On a quadcopter's landing gear, a level brace meets a sloping leg, and both are thin-walled carbon tubes of 20 mm outside diameter. This part is one half of a split joint round them; a mirrored half closes it from the other side. From the point where the two axes cross, the brace leaves at 69° to the upper part of the leg, and M3 bolts cross both tubes square to their common plane, one at that point and one 34 mm along the brace. A hard landing loads the brace with 72 N along its length. The gear stands in wet grass and ash, and 800 of this half are needed a year.

Two round seats at an odd angle would be slow to mill 800 times a year, and the mirrored half doubles the work. A moulding gives them in one shot. I choose PA6-GF30, which is stiff and doesn't rust.

The seats are 20 mm half-rounds, open at the split, and both bolt holes run the same way, so the part leaves a plain two-part mould without slides. The wall is 2.2 mm round the leg and 2 mm round the brace, with a 2 mm blend where they meet.

Each half stops 0.4 mm short of the middle. The bolts thus squeeze the tubes and not the halves. Flat bosses, 8 mm across, carry head or nut. If the grip slipped, each half would take 36 N on a 3 mm bolt in 2.6 mm of wall: 5 MPa.

CAD program (FreeCAD, mm):

```python
"""Brace tee A. The leg runs up along +y; the brace leaves toward -x, 21 degrees up from it, and lies level once the leg slopes."""

import math
import FreeCAD as App
import Part
from FreeCAD import Vector

CLEAR = {3: 3.4, 4: 4.5}  # clearance holes, ISO 273 medium
LEG_D = 20
LEG_SPLAY = 21
TEE_D, TEE_GAP, TEE_BLEND, TEE_BOSS_D, TEE_BOSS_Z = 24.4, 0.8, 2, 8, 12.6
BRACE_TEE_UP = 24
BRACE_TEE_DOWN = 16
BRACE_TEE_L = 42
BRACE_BOLT = 34


def polar(radius, angle):
    return Vector(radius * math.cos(math.radians(angle)), radius * math.sin(math.radians(angle)), 0)


def tee_half(run, branch, bolts):
    """Half of a split tee between two pairs of points, with a boss for each cross bolt."""
    def barrel(start, end, diameter):
        along = end - start
        down = Vector(0, 0, -1)
        cylinder = Part.makeCylinder(diameter / 2, along.Length)
        # the seam lies at the bottom, in the half that is cut away
        cylinder.Placement = App.Placement(start, App.Rotation(down, along.cross(down), along, "ZXY"))
        return cylinder

    body = barrel(*run, TEE_D).fuse(barrel(*branch, TEE_D - 0.4))
    body = body.common(Part.makeBox(200, 200, 100, Vector(-100, -100, TEE_GAP / 2))).Solids[0]
    body = body.makeFillet(TEE_BLEND, [e for e in body.Edges if isinstance(e.Curve, Part.BSplineCurve)])
    for p in bolts:
        body = body.fuse(Part.makeCone(TEE_BOSS_D / 2 + 0.2, TEE_BOSS_D / 2, 2.2, p + Vector(0, 0, TEE_BOSS_Z - 2.2)))

    # the bores are equally wide, so they meet in two upright planes, square to each other
    corner = Part.makeBox(100, 100, 100)
    corner.rotate(Vector(0, 0, 0), Vector(0, 0, 1), (90 + 180 - LEG_SPLAY) / 2)
    corner.translate(branch[0])
    run_bore = barrel(*run, LEG_D).cut(corner)
    branch_bore = barrel(branch[0] * 2 - branch[1], branch[1], LEG_D).common(corner)
    body = body.cut(run_bore.fuse(branch_bore))

    for p in bolts:
        body = body.cut(Part.makeCylinder(CLEAR[3] / 2, 2 * TEE_BOSS_Z, p - Vector(0, 0, 1)))
    return body


BRACE_TEE_BOLTS = [Vector(0, 0, 0), polar(-BRACE_BOLT, -LEG_SPLAY)]
BRACE_TEE_RUN = Vector(0, -BRACE_TEE_DOWN, 0), Vector(0, BRACE_TEE_UP, 0)
BRACE_TEE_BRANCH = Vector(0, 0, 0), polar(-BRACE_TEE_L, -LEG_SPLAY)

result = tee_half(BRACE_TEE_RUN, BRACE_TEE_BRANCH, BRACE_TEE_BOLTS)
Part.show(result)
```
